This frame closes the front of a 48 mm square timer and carries its setting gears. Datum: dial axis, z = 0 at the scale plate's face, forward positive, mm.

- Case: seam z -3, bore 41.8, its mouth 45.4 square for the first 0.6; top key 8 x 1 x 0.6; mid-side catches 7 wide, 20.1 from axis, rear faces -16.5.
- Scale plate 46.6 x 45 x 1 plus 0.1 film; legs 3 x 1 at (±9,±18.8), barbs at z -7.1.
- Drums, diameter 10, at (-12.7,-9.4), (2.6,-11.8), (12.5,8.4); gear backs at -5. Hold each in grooves 0.95 deep.
- Pinions, bore 2, at (±17.2,-17.2), (17,16.2), the last with a disc, diameter 10.8, at z -3.3 to -2.4; idler, bore 2, at (13.4,-11.8).
- Numeral plate: 1.6 pins reaching z -4.45 circle at radius 2.3 about (-12.5,9.5), (14.6,-2.8).
- Board 40 square, front at -14, notched at mid-sides 8 wide from 18 off the axis outward; 2.2 x 8 screws at (-15,4), (15,-4).
- Shaft 6; light rods 2 at (-15,18.6), (-19,14.6), their flanges 4.8 x 2.8 at (-16,18.6), (-20,14.6), z -2.2 to -1.
- 100,000 a year; no collapsing cores.

Nearly everything here hangs on one floor, from z -5.2 to -7.0, so bores, stub axles and guides come from one PC-ABS V0 moulding and keep their centres.

Separate springs would add parts, so each drum is held by an arm cut free in the floor. It is 13.5 mm long and 1.2 mm thick, and a lobe holds its nose 1.2 mm from its free place: 1.5 x 1.2 x 1.2 / 13.5² = 1.2% strain. A rib behind the arm makes it stiffer without adding strain.

Four arms snap into the case. Their barbs stand 9.7 mm behind the floor and bend about 0.6 mm, for 1% strain. Windows through the frame in front of the barbs let the mould pull straight.

Each numeral pin runs in a ring channel 1.8 mm wide, 0.1 mm clear a side. Stub axles are 1.8 mm. Two bosses take the board's screws, and two posts steady it.

The model, in FreeCAD:

```python
"""Front frame."""

import math

import FreeCAD as App
import Part
from FreeCAD import Vector

DRAFT = 0.5
PLAY = 0.1  # a side, between moulded pieces
END_PLAY = 0.2  # along the axis, at latches and behind what is trapped
Z_AXIS = Vector(0, 0, 1)


def polar(radius, angle):
    return Vector(radius * math.cos(math.radians(angle)), radius * math.sin(math.radians(angle)), 0)


BEZEL = 48
CORNER_R = 0.9
SEAM_Z = -3
WAIST_Z = -16.5
CATCH_W = 7
TONGUE_W, TONGUE_T, TONGUE_H = 8, 1, 0.6  # in the seam, on top: the frame latches only this way up
PLATE_W = 46.6
PLATE_H = 45
PLATE_T = 1
FILM_T = 0.1
CLIP_X = 9
CLIP_Y = 19.3
CLIP_W = 3
CLIP_T = 1
CLIP_BARB = 0.5
SCALE_AT, UNIT_AT, MODE_AT = Vector(-17.2, -17.2, 0), Vector(17.2, -17.2, 0), Vector(17, 16.2, 0)
LAMP_WINDOWS = [Vector(-16, 18.6, 0), Vector(-20, 14.6, 0)]
ROD_OFFSET = Vector(1, 0, 0)
LENS_ROD = 2
TRAY, POCKET, FLOOR_Z, BACK_Z = 41.6, 39.2, -5.2, -7
BAY_FROM, BAY_X, BAY_Y = 11, 22.7, 21.9  # corner bays for selectors and lenses
ARM_W, ARM_IN, ARM_OUT, BARB_L, ARM_BARB_Z = 6, 18.8, 20, 2.2, WAIST_Z - END_PLAY
BOSS_D, RING_WALL, BOARD_POST_D = 8.4, 1, 2
SCREWS, POSTS = [Vector(-15, 4, 0), Vector(15, -4, 0)], [Vector(-13, -17.5, 0), Vector(-5, 17, 0)]
SCREW_D, SCREW_L = 2.2, 8
DETENT_L, DETENT_T, DETENT_SLOT, DETENT_RIB_FROM, DETENT_RIB_H, DETENT_FOOT = 13.5, 1.2, 1.4, 2.8, 4.5, 1.6
NOSE_R, NOSE_OUT, NOSE_LEAD = 0.7, 1.2, 0.8  # drawn unbent: the nose presses 0.4 into its groove, and a lobe lifts it 0.8 more
MODULE = 0.4
PINION, WHEEL, IDLER, DISC = 15, 30, 18, 36  # teeth
SCALE_WAY, IDLER_WAY, DISC_WAY, MODE_WAY = 60, 125, 180, 240  # from each driver to its wheel
SCALE_GEAR_AT = SCALE_AT + polar(MODULE * (PINION + WHEEL) / 2, SCALE_WAY)
IDLER_AT = UNIT_AT + polar(MODULE * (PINION + IDLER) / 2, IDLER_WAY)
UNIT_DISC_AT = IDLER_AT + polar(MODULE * (IDLER + DISC) / 2, DISC_WAY)
MODE_GEAR_AT = MODE_AT + polar(MODULE * (PINION + WHEEL) / 2, MODE_WAY)
DETENTS = {"scale": (SCALE_GEAR_AT, 0), "unit": (UNIT_DISC_AT, 0), "mode": (MODE_GEAR_AT, 90)}  # each rotor, and the way to its nose
DRUM_Z = -2.3
STUB_D = 2
STUB_Z = -2.6
BARREL_R = 5
ORBIT = 2.3
GUIDE_PIN = 1.6
RING_GUIDES = [Vector(-12.5, 9.5, 0), Vector(14.6, -2.8, 0)]
BOARD_Z = -14
SHAFT_D = 6


def drafted_box(x, y, z, length, width, height, draft=DRAFT):
    """A box on the rectangle with its low corner at x, y; it narrows from z on, up or down."""
    wires = []
    for rise in (0, height):
        inset = abs(rise) * math.tan(math.radians(draft))
        x0, x1 = x + inset, x + length - inset
        y0, y1 = y + inset, y + width - inset
        corners = [(x0, y0), (x1, y0), (x1, y1), (x0, y1), (x0, y0)]
        wires.append(Part.makePolygon([Vector(cx, cy, z + rise) for cx, cy in corners]))
    return Part.makeLoft(wires, True, True)


def drafted_pin(at, radius, z, height, draft=DRAFT):
    """A round pin that narrows from z on, up or down."""
    end = radius - abs(height) * math.tan(math.radians(draft))
    return Part.makeCone(radius, end, abs(height), at + Vector(0, 0, z), Vector(0, 0, 1 if height > 0 else -1))


def pin(at, radius, z, height):
    return Part.makeCylinder(radius, height, at + Vector(0, 0, z))


def four(shape):
    """The shape on each of the four sides."""
    return [shape.rotated(Vector(0, 0, 0), Z_AXIS, turn) for turn in range(0, 360, 90)]


def tongue(play=0):
    length, width = TONGUE_W + 2 * play, TONGUE_T + 2 * play
    return Part.makeBox(length, width, TONGUE_H + play, Vector(-length / 2, (BEZEL - TONGUE_T - width) / 2, SEAM_Z))


def barb_windows():
    """The room in front of each barb of the frame, open right through to the face."""
    return four(drafted_box(ARM_OUT, -(CATCH_W + 1) / 2, ARM_BARB_Z, 1.4, CATCH_W + 1, -ARM_BARB_Z, -DRAFT))


def detent_root(name):
    """Where a detent's arm leaves the floor; from there it runs along -y, with the rotor on its -x side."""
    at, way = DETENTS[name]
    root = App.Placement(Vector(BARREL_R + DETENT_T / 2, DETENT_L, 0), App.Rotation())
    return App.Placement(at, App.Rotation(Z_AXIS, way)) * root


def nose_outline(radius, z):
    """The slot-shaped section of a detent's nose, seen from the detent's root."""
    x0, x1, y = -DETENT_T / 2 - NOSE_OUT + NOSE_R, DETENT_T / 2 - 2 * PLAY - NOSE_R, -DETENT_L
    a, b = Vector(x0, y - radius, z), Vector(x1, y - radius, z)
    c, d = Vector(x1, y + radius, z), Vector(x0, y + radius, z)
    return Part.Wire([
        Part.LineSegment(a, b).toShape(),
        Part.Arc(b, Vector(x1 + radius, y, z), c).toShape(),
        Part.LineSegment(c, d).toShape(),
        Part.Arc(d, Vector(x0 - radius, y, z), a).toShape(),
    ])


rotors, roots = [at for at, _ in DETENTS.values()], [detent_root(name) for name in DETENTS]


def at_roots(shape):
    return [shape.transformed(root.toMatrix()) for root in roots]


frame = Part.makeBox(BEZEL, BEZEL, FILM_T - SEAM_Z, Vector(-BEZEL / 2, -BEZEL / 2, SEAM_Z))
frame = frame.makeFillet(CORNER_R, [e for e in frame.Edges if abs(e.Vertexes[0].Z - e.Vertexes[1].Z) > 1])
frame = frame.makeFillet(0.4, [e for e in frame.Edges if e.CenterOfMass.z > FILM_T - 0.01])
frame = frame.fuse(drafted_box(-TRAY / 2, -TRAY / 2, SEAM_Z, TRAY, TRAY, BACK_Z - SEAM_Z))
plate_w, plate_h = PLATE_W + 2 * PLAY, PLATE_H + 2 * PLAY
frame = frame.cut(Part.makeBox(plate_w, plate_h, PLATE_T + FILM_T, Vector(-plate_w / 2, -plate_h / 2, -PLATE_T)))
frame = frame.cut(tongue(PLAY))
depth = FLOOR_Z + PLATE_T
pocket = [drafted_box(-POCKET / 2, -POCKET / 2, -PLATE_T, POCKET, POCKET, depth)]
for x in (-BAY_X, BAY_FROM):
    for y in (-BAY_Y, BAY_FROM):
        pocket.append(drafted_box(x, y, -PLATE_T, BAY_X - BAY_FROM, BAY_Y - BAY_FROM, depth))
pocket += four(drafted_box(ARM_OUT - 1.6, -(CATCH_W + 1.4) / 2, -PLATE_T, 3.2, CATCH_W + 1.4, depth))
frame = frame.cut(pocket[0].multiFuse(pocket[1:]).removeSplitter())

# snap arms
arm = drafted_box(ARM_IN, -ARM_W / 2, BACK_Z, TRAY / 2 - ARM_IN, ARM_W, ARM_BARB_Z - BARB_L - BACK_Z)
frame = frame.multiFuse(four(arm))
frame = frame.cut(barb_windows())
tip = Vector(ARM_OUT - 0.2, -ARM_W / 2, ARM_BARB_Z - BARB_L)
slope = Part.Face(Part.makePolygon([tip, tip + Vector(1, 0, 0), tip + Vector(1, 0, BARB_L), tip]))
frame = frame.cut(four(slope.extrude(Vector(0, ARM_W, 0))))

# in front of the floor: centre boss, ring guides, stub axles
front = [drafted_pin(Vector(0, 0, 0), BOSS_D / 2, FLOOR_Z, -PLATE_T - FLOOR_Z)]
guide_h = DRUM_Z - END_PLAY - FLOOR_Z
for at in RING_GUIDES:
    groove_r = ORBIT + GUIDE_PIN / 2 + PLAY
    front.append(pin(at, groove_r + RING_WALL, FLOOR_Z, guide_h).cut(pin(at, groove_r, FLOOR_Z, guide_h)))
    front.append(pin(at, ORBIT - GUIDE_PIN / 2 - PLAY, FLOOR_Z, guide_h))
for at in (SCALE_AT, UNIT_AT, MODE_AT, IDLER_AT):
    front.append(pin(at, STUB_D / 2 - PLAY, FLOOR_Z, STUB_Z - FLOOR_Z))
frame = frame.multiFuse(front)

# behind the floor: bosses and posts for the board
behind = [drafted_pin(at, SCREW_D + 0.2, BACK_Z, BOARD_Z - BACK_Z) for at in SCREWS]
behind += [drafted_pin(at, BOARD_POST_D / 2, BACK_Z, BOARD_Z - BACK_Z) for at in POSTS]
frame = frame.multiFuse(behind)
frame = frame.cut([drafted_pin(at, 0.4 * SCREW_D, BOARD_Z, SCREW_L - 0.5) for at in SCREWS])

# through the floor: shaft hole, lens holes, holes for the scale plate's legs, rotor bores with their detent arms
frame = frame.cut(drafted_pin(Vector(0, 0, 0), SHAFT_D / 2 + 0.15, BACK_Z, -BACK_Z, -DRAFT))
floor_t = FLOOR_Z - BACK_Z
holes = [pin(at + ROD_OFFSET, LENS_ROD / 2 + PLAY, BACK_Z, floor_t) for at in LAMP_WINDOWS]
leg_w, leg_t = CLIP_W + 2 * PLAY, CLIP_T + CLIP_BARB + 2 * PLAY
for x in (-CLIP_X, CLIP_X):
    for y in (-CLIP_Y - PLAY, CLIP_Y + PLAY - leg_t):
        holes.append(Part.makeBox(leg_w, leg_t, floor_t, Vector(x - leg_w / 2, y, BACK_Z)))
holes += [pin(at, BARREL_R + PLAY, BACK_Z, floor_t) for at in rotors]
slot_w, slot_l = DETENT_T + 2 * DETENT_SLOT, DETENT_L + NOSE_R + DETENT_SLOT
holes += at_roots(Part.makeBox(slot_w, slot_l, floor_t, Vector(-slot_w / 2, -slot_l, BACK_Z)))
arm_l = DETENT_L + NOSE_R
detent_arms = at_roots(Part.makeBox(DETENT_T, arm_l, floor_t, Vector(-DETENT_T / 2, -arm_l, BACK_Z)))
frame = frame.cut(holes[0].multiFuse(holes[1:]).cut(detent_arms))

# noses, with a lead-in for the rotors
lead_z = FLOOR_Z - NOSE_LEAD
nose = Part.Face(nose_outline(NOSE_R, BACK_Z)).extrude(Vector(0, 0, lead_z - BACK_Z))
lead_r = NOSE_R - NOSE_LEAD * math.tan(math.radians(36))
lead = Part.makeLoft([nose_outline(NOSE_R, lead_z), nose_outline(lead_r, FLOOR_Z)], True, True)
frame = frame.multiFuse(at_roots(nose) + at_roots(lead))

# a rib behind each arm, on a foot
rib_l = DETENT_L - DETENT_RIB_FROM
rib = drafted_box(-DETENT_T / 2, -rib_l, BACK_Z, DETENT_T, rib_l + DETENT_FOOT / 2, -DETENT_RIB_H)  # runs into the foot
foot = drafted_box(-slot_w / 2, 0, BACK_Z, slot_w, DETENT_FOOT, -DETENT_RIB_H)
frame = frame.multiFuse(at_roots(rib.fuse(foot).removeSplitter()))

result = frame.removeSplitter()
Part.show(result)
```
